- Door of a battery bay on a container carrier. It is taken off whole so that any pack can be pulled out.
- Datum: the middle of the door's lower edge.
- Behind it: four packs, each 520 wide, at 550 spacing.
- Bay opening: 2,230 wide, from 50 to 545 above the datum. A foam seal needs 25 mm of lap at the sides and top, and 50 mm at the bottom.
- Threads for screws with 12 mm shoulders: ±208, ±624 and ±1,040 along, 30 up. Toggle latches hold the top edge.
- A stiffening bar will be welded to the inner face, and two hanging hooks to the bar.
- The bay needs some air exchange low down.
- Handled by two people, in rain and salt air.
- 100 a year.

Only 30 mm lies between neighbouring packs. Two doors side by side would need 50 mm of lap there plus a post, which would block the packs. So one door covers all four.

It is 2,280 x 570, which gives the seal its lap on every side. In 3 mm S235 the sheet weighs about 30 kg. The bar, 30 x 4 and 5.3 m long, adds 5 kg, and the hooks, latches and seal about 1 kg. That makes about 36 kg, or 18 kg each, which two people can lift. The sheet stays flat, because the welded bar stiffens it.

The six screw holes are 13 mm, so each shoulder has 0.5 mm of play all round. That takes up small errors over 2,080 mm.

Air passes through 36 holes of 16 mm, in six small triangles, with their centres 90 to 150 above the lower edge. All outlines are laser cut in one go. The outer edge and the vents are then broken by 0.4 mm for the hands that carry the door.

The part in CadQuery (millimetres):

```python
"""Wide door."""

import cadquery as cq

DOOR_T = 3
DOOR_VENT_D = 16
SHOULDER_D = 12
CABINETS = {
    "tall": dict(l=840, top=1170, doors=((0, 790),), low=330, high=1100, bolt_y=(-255, 255), bolt_z=(450, 1020), hole=(0, 1040)),
    "narrow": dict(l=410, top=1150, doors=((0, 370),), low=330, high=1100, bolt_y=(-120, 120), bolt_z=(620, 900), hole=(-120, 1040)),
    "long": dict(l=2725, top=935, doors=((-965, 650), (-302, 595), (302, 595), (965, 650)), low=310, high=850,
                 bolt_y=(-1250, -680, -45, 45, 680, 1250), bolt_z=(420, 700), hole=(-640, 850), packs=(-965, -302, 302, 965)),
    "short": dict(l=2380, top=935, doors=((0, 2280),), low=310, high=880,
                  bolt_y=(-1100, -595, -45, 45, 595, 1100), bolt_z=(420, 700), hole=(-550, 850), packs=(-825, -275, 275, 825)),
}
DOOR_SCREW_IN = 100
DOOR_SCREW_UP = 30
EDGE_BREAK = 0.4  # cut edges that lie open to the hand are ground off at 45 degrees before painting


def door_screws(width):
    if width < 400:
        return [0]
    count = 2 if width < 1000 else 6
    return [(k / (count - 1) - 0.5) * (width - 2 * DOOR_SCREW_IN) for k in range(count)]


kind = "short"
cab = CABINETS[kind]
width = cab["doors"][0][1]
vents = (-520, 520)

# three pyramids of holes
vent_places = [
    (at + 135 * group + 36 * (k - row / 2), 150 - 30 * row)
    for at in vents
    for group in (-1, 0, 1)
    for row in range(3)
    for k in range(row + 1)
]

door = (
    cq.Workplane("XY")
    .box(width, cab["high"] - cab["low"], DOOR_T, centered=(True, False, True))
    .edges("|Z")
    .fillet(8)
    .faces(">Z")
    .workplane(origin=(0, 0, 0))
    .pushPoints(vent_places)
    .hole(DOOR_VENT_D)
)

# The outline and vents are broken on both faces. Holes that something fills stay as cut.
door = (
    door.faces("|Z")
    .edges()
    .chamfer(EDGE_BREAK)
    .faces(">Z")
    .workplane(origin=(0, 0, 0))
    .pushPoints([(at, DOOR_SCREW_UP) for at in door_screws(width)])
    .hole(SHOULDER_D + 1)
)

result = door
```
